- Covers the end of a drone's landing leg, grips the ground and softens touchdown.
- Leg: round aluminium tube, 18 mm outside and 14 mm inside, leaning 31.5 degrees from the vertical. Its end is square to its axis and stops 14.2 mm from level ground, measured along the axis.
- Load: 192 N vertically at a hard touchdown.
- It must stay on when the leg is pulled out of mud, yet be replaceable by hand.
- Wet fields, sun, fertiliser and pesticide.
- Four to a drone, so 800 a year.

EPDM stands sun, water, fertiliser and sprays thinned with water, and 800 a year repay a simple rubber mould. Oils and the solvents in some pesticide concentrates swell it, so splashes of these must be washed off.

The leg leans, so a square-ended foot would stand on its edge. I cut the sole at 31.5 degrees to the bore, and it lies flat on the ground. Its edge is rounded by 2.5 mm.

The bore is 16.5 mm for the 18 mm tube, and grips it over a depth of 28.8 mm. A bore of 17.6 mm, with 0.4 mm of squeeze, would be too slack for mud. In rubber of 4 MPa it would press on the tube with about 0.025 MPa, and at a friction of 0.5 that would hold about 20 N, while mud that sucks at the 770 mm² sole with 0.05 MPa pulls with 39 N. Moulded rubber also strays by some 0.3 mm, which could eat most of so small a squeeze. The 1.5 mm of squeeze in the 16.5 mm bore presses with about 0.12 MPa. That holds about 95 N without glue, or 70 N where the bore comes out widest, and a worn foot can still be twisted off by hand. The bore is blind and leaves 14.2 mm of rubber under the tube along the axis. At the tube's lowest edge about 7 mm remain above the sole, so the metal doesn't cut straight through.

Outside, the foot widens from 22.5 mm at the top toward 29 mm at the ground. That gives the sole more area and lets the foot leave its mould.

CAD program (CadQuery, mm):

```python
"""Foot. z runs up the leg; the sole is cut to lie on the floor."""

import math
import cadquery as cq

SEAM = 374  # height of the top of the drone's tank over the ground; the sizes from here to SOCKET_FLOOR place the leg's end
NUT_HEAD = 1  # gap over the tank, left by the heads of its threaded inserts
CLAMP_H = 17.5
SPACER_H = 10
HUB_Z = SEAM + NUT_HEAD
LOW_Z = HUB_Z - SPACER_H - CLAMP_H
LEG_LEAN = 10
LEG_SPLAY = 30
LEG_OFFSET = 25.5
LEG_L = 390
SOCKET_FLOOR = 18
FOOT_TOP_D, FOOT_SOLE_D, FOOT_H, FOOT_BORE, FOOT_EDGE_R = 22.5, 29, 43, 16.5, 2.5  # the bore grips the 18 mm leg against the pull of mud
LEG_TILT = math.degrees(math.acos(math.cos(math.radians(LEG_LEAN)) * math.cos(math.radians(LEG_SPLAY))))
LEG_TO_FLOOR = (LOW_Z / math.cos(math.radians(LEG_LEAN)) + LEG_OFFSET * math.sin(math.radians(LEG_SPLAY))) / math.cos(math.radians(LEG_SPLAY))
FOOT_PAD = LEG_TO_FLOOR - SOCKET_FLOOR - LEG_L


def polar(r, angle):
    return r * math.cos(math.radians(angle)), r * math.sin(math.radians(angle))


SOLE = cq.Plane(origin=(0, 0, 0), xDir=(0, 1, 0), normal=(polar(1, LEG_TILT)[1], 0, polar(1, LEG_TILT)[0]))

flare = (FOOT_SOLE_D - FOOT_TOP_D) / 2 / FOOT_H
foot = (
    cq.Workplane("XZ")
    .polyline([(0, -15), (FOOT_SOLE_D / 2 + 15 * flare, -15), (FOOT_TOP_D / 2, FOOT_H - 1), (FOOT_TOP_D / 2 - 1, FOOT_H), (0, FOOT_H)])
    .close()
    .revolve(360, (0, 0, 0), (0, 1, 0))
    .cut(cq.Workplane(SOLE).rect(80, 80).extrude(-40))
    .faces("<Z")
    .edges()
    .fillet(FOOT_EDGE_R)
    .faces(">Z")
    .workplane(origin=(0, 0, FOOT_H))
    .hole(FOOT_BORE, FOOT_H - FOOT_PAD)
)

result = foot
```
